In each finger of a robot hand, a motor drives a parallel worm through two equal spur gears, 14 mm over the teeth and 3 mm wide. Take the knuckle's outer face as datum, 24.5 mm wide, and the worm's axis as origin, with x toward the motor. The motor's axis is at x = 13; its 13 mm nose must be held against 0.3 N m. The worm's outer bearing, 9 mm outside and 4 mm wide, starts at the datum and carries about 150 N. M2.5 threads in the knuckle lie at (6.5, ±8.8). The palm's deck is at x = 22. On the other side the open finger's fork passes at x = −6.2, its arms 12 mm apart. A flat cover closes the gears. 300 a year.

The gears mesh well only if motor and bearing are exactly 13 mm apart, so one block holds both, and their seats are bored in one holding. A reamer's bevelled end would leave a slope at the floor and keep the bearing off it. The block is milled from 6061 from two faces: seats from one side, gear pocket from the other.

The seats are 9 and 13 mm across and 4 mm deep, with 2 mm of metal between them. A 1 mm web stops bearing and motor, and 7 mm holes pass the shafts. The pocket is 4 mm deep and leaves 0.3 mm round the teeth. It bulges inward to keep 1 mm of wall round each screw hole.

An M2.5 set screw from the side clamps the motor's nose. The outline is a slot 30 mm long with 8.5 mm end radii, plus shoulders for the screws. Where the fork's arms begin, 6 mm off the middle, the round end is only 6.0 mm high and just clears them.

The part in CadQuery (millimetres):

```python
"""Finger gear case. Holds the motor's nose and the worm's outer bearing."""

import cadquery as cq

CLEAR = {2: 2.4, 2.5: 2.9, 3: 3.4, 4: 4.5, 5: 5.5, 6: 6.6, 8: 9}  # ISO 273 clearance holes
BEARINGS = {"6803": (17, 26, 5), "6805": (25, 37, 7), "6801": (12, 21, 5), "688": (8, 16, 5), "684": (4, 9, 4)}  # bore, outside, width
KNUCKLE_Z = 71
KNUCKLE_W = 24.5
HAND_MOTOR_D = 13
FINGER_WORM_APART = 16
HAND_MODULE = 0.5
FINGER_GEAR_TEETH = 26
GEAR_GAP = 0.3
WORM_Z = KNUCKLE_Z - FINGER_WORM_APART
FINGER_MOTOR_Z = WORM_Z - HAND_MODULE * FINGER_GEAR_TEETH
GEAR_CASE_T = 9
GEAR_CASE_WEB = 1
GEAR_CASE_WALL = 1.2
GEAR_CASE_SCREW_Y = 8.8

CASE_MOTOR = (WORM_Z - FINGER_MOTOR_Z, 0)  # the motor's axis, from the worm's
MOTOR_LOCK = (CASE_MOTOR[0], -KNUCKLE_W / 2, 2.2)
gear_case_screws = [(CASE_MOTOR[0] / 2, side * GEAR_CASE_SCREW_Y) for side in (-1, 1)]


def gear_room(wall=0):
    """Round the two gears between a finger's motor and its worm."""
    apart = CASE_MOTOR[0]
    height = apart + 2 * (HAND_MODULE + GEAR_GAP + wall)
    room = cq.Workplane("XY").center(apart / 2, 0).slot2D(apart + height, height).extrude(GEAR_CASE_T)
    if wall:
        block = (
            cq.Workplane("XY")
            .center(apart / 2, 0)
            .rect(apart + 6, KNUCKLE_W)
            .extrude(GEAR_CASE_T)
            .edges("|Z")
            .fillet(2)
        )
        return room.union(block)
    posts = cq.Workplane("XY").pushPoints(gear_case_screws).circle(CLEAR[2.5] / 2 + 1).extrude(GEAR_CASE_T)
    return room.cut(posts)


_, seat, width = BEARINGS["684"]
case = (
    gear_room(GEAR_CASE_WALL)
    .cut(gear_room().translate((0, 0, width + GEAR_CASE_WEB)))
    .cut(cq.Workplane("XY").circle(seat / 2).extrude(width))
    .cut(cq.Workplane("XY").pushPoints([CASE_MOTOR]).circle(HAND_MOTOR_D / 2).extrude(width))
    .cut(cq.Workplane("XY").pushPoints([(0, 0), CASE_MOTOR]).circle((seat - 2) / 2).extrude(GEAR_CASE_T))
    .cut(cq.Workplane("XY").pushPoints(gear_case_screws).circle(CLEAR[2.5] / 2).extrude(GEAR_CASE_T))
    .cut(cq.Workplane("XZ", origin=MOTOR_LOCK).circle(2.5 / 2).extrude(-KNUCKLE_W / 2))
)

result = case
```
